An air hose runs along the top of a robot's lower arm and is held there by split clamps. We need the bracket between arm and clamp.

Datum is the middle of a milled pad on the arm, x along the arm. The pad has two M6 threads, 10 mm either side of the middle along x, and stands only 3 to 5 mm above the casting. The clamp is 58 mm wide across the arm, 16 mm thick along it and 48 mm high, with two M6 screws 42 mm apart that pass right through. They are 55 mm long, and the hose must run parallel to the arm. The pad's screw heads, 10 mm across, have to stay reachable with the clamp on.

Reckon with 100 N of pull from the hose in any direction. Coolant spray. 2,400 a year.

The clamp cannot sit over the pad's screws, so the foot carries it beside them, centred 32 mm from the pad's middle. That leaves 8 mm between clamp and the corners of the nearest screw head. But the hose, 21.5 mm thick, runs straight over both heads, and its underside is only 13 mm above the plate. Over socket heads 6 mm high that leaves 7 mm, too little for a hex key, and such screws could not be reached until the clamp is undone. So the pad's screws are hexagon-head M6 x 16, with heads 4 mm high, which a 10 mm open-ended spanner turns from the side under the hose. Its jaws are about 24 mm wide, so they need 12 mm beside the screw's middle, and have 14 mm to the clamp.

The foot is a flat plate, narrow at the pad and widening to 58 mm under the clamp. The clamp's screws go straight into M6 threads in the plate. At 6.35 mm it gives them just over one diameter of thread, and a 55 mm screw ends less than 1 mm below it, clear of the casting.

At worst a pull of 100 N, slantwise at the hose's height, acts 35 mm from the nearer pad screw. There the plate is about 37 mm wide beside the hole, so the stress is near 14 MPa. The threads set the thickness, not the load.

Laser-cut 304 stainless needs no coating in coolant.

The model, in CadQuery:

```python
"""Clamp foot."""

import math
import cadquery as cq

CLEAR = {3: 3.4, 4: 4.5, 5: 5.5, 6: 6.6, 8: 9, 10: 11, 16: 18}

PAD_SCREWS = 20
CLAMP_SPAN = 42

# The pad's screws have hexagon heads, for a spanner from the side: the hose runs too low over them for a hex key
FOOT_T, FOOT_CLAMP = 6.35, -32
BACK, SHOULDER, HALF_WIDTH, CORNER_R = FOOT_CLAMP - 9, FOOT_CLAMP + 9, 29, 3
NOSE_U, NOSE_V, NOSE_R = 13, 5, 6
TIP = NOSE_U + NOSE_R

# The sloping sides are tangent to the shoulder and nose radii
du, dv = SHOULDER - CORNER_R - NOSE_U, HALF_WIDTH - CORNER_R - NOSE_V
slope = math.atan2(dv, du) - math.acos((NOSE_R - CORNER_R) / math.hypot(du, dv))
reach = NOSE_U * math.cos(slope) + NOSE_V * math.sin(slope) + NOSE_R
shoulder_u = (reach - HALF_WIDTH * math.sin(slope)) / math.cos(slope)
tip_v = (reach - TIP * math.cos(slope)) / math.sin(slope)

result = (
    cq.Workplane("XY")
    .polyline([
        (BACK, -HALF_WIDTH),
        (shoulder_u, -HALF_WIDTH),
        (TIP, -tip_v),
        (TIP, tip_v),
        (shoulder_u, HALF_WIDTH),
        (BACK, HALF_WIDTH),
    ])
    .close()
    .extrude(FOOT_T)
    .edges("|Z and (not >X)")
    .fillet(CORNER_R)
    .edges("|Z and >X")
    .fillet(NOSE_R)
    .faces(">Z")
    .workplane(origin=(0, 0, 0))
    .pushPoints([(-PAD_SCREWS / 2, 0), (PAD_SCREWS / 2, 0)])
    .hole(CLEAR[6])
    # clamp screws
    .faces(">Z")
    .workplane(origin=(0, 0, 0))
    .pushPoints([(FOOT_CLAMP, CLAMP_SPAN / 2), (FOOT_CLAMP, -CLAMP_SPAN / 2)])
    .hole(6)
)
```
